At each end of a linear axis the slider needs a soft stop round the ball screw. It is touched gently at every homing run, and now and then takes a knock of 2 J from about 17.5 kg.

The screw is 15 mm in diameter and turns, so it must not be touched. The seat is a flat metal face with a 20 mm hole through a lip 1.3 mm thick. Behind the lip the bore is 22 mm, and free for 1.7 mm before a bearing ring. The stop must stand 5 mm above the seat, because that sets the end of travel. It should go on by hand without tools and stay put. Some grease from the screw will reach it. With two per axis, we need 3,000 a year.

I mould it in TPU, which is elastic, tough and stands grease. As it is flexible, it can also carry its own fastening.

The head is a ring 26 mm outside, with a 16 mm bore that leaves 0.5 mm round the screw, and 5 mm high. It bears on the seat only outside the 20 mm hole, on π/4 x (26² - 20²) = 217 mm². If 2 J crushes it by half its height, the mean force is 800 N, or 3.7 MPa on that ring. The real stroke, the bulge towards the screw and the life under knocks are to be tested.

Below the head, a 20 mm neck 1.5 long passes the lip and ends in a 21.2 mm barb. The barb squeezes in by 0.6 mm a side and springs out behind the lip. Neck and barb together are 2.7 mm long, 0.3 mm short of the bearing ring.

The mould parts under the head, and two jaws form the groove behind the barb. Head and bore have 1° of draft, and the striking end is rounded.

CAD program (OpenSCAD, mm):

```openscad
// Buffer. z = 0 is the face that it sits on; the barb clips in behind a lip.

$fn = 96;

BUFFER_D = 26;
BUFFER_T = 5;
BUFFER_BORE = 16;
BUFFER_NECK_D = 20;
BUFFER_NECK_L = 1.5;
BARB_D = 21.2;
BARB_L = 1.2;
DRAFT = 1;
RIM_R = 0.8;
BORE_R = 0.5;

function lean(depth, angle = DRAFT) = depth * tan(angle);

// Points of an arc around centre, from angle a to angle b
function arc(centre, r, a, b, steps = 16) =
    [for (i = [0 : steps]) let (t = a + (b - a) * i / steps)
        centre + r * [cos(t), sin(t)]];

bore = BUFFER_BORE / 2;
neck = BUFFER_NECK_D / 2;
tail = -BUFFER_NECK_L - BARB_L;

// Centres of the top roundings, tangent to the top and the drafted walls
rim_centre = [BUFFER_D / 2 - lean(BUFFER_T - RIM_R) - RIM_R / cos(DRAFT),
              BUFFER_T - RIM_R];
bore_centre = [bore + lean(BUFFER_T - BORE_R - tail) + BORE_R / cos(DRAFT),
               BUFFER_T - BORE_R];

module buffer() {
    rotate_extrude()
        polygon(concat(
            [
                [bore, tail],
                [neck - 0.3, tail],
                [BARB_D / 2, -BUFFER_NECK_L - 0.4],
                [BARB_D / 2, -BUFFER_NECK_L],
                [neck, -BUFFER_NECK_L],
                [neck, 0],
                [BUFFER_D / 2, 0]
            ],
            arc(rim_centre, RIM_R, DRAFT, 90),
            arc(bore_centre, BORE_R, 90, 180 - DRAFT)
        ));
}

buffer();
```
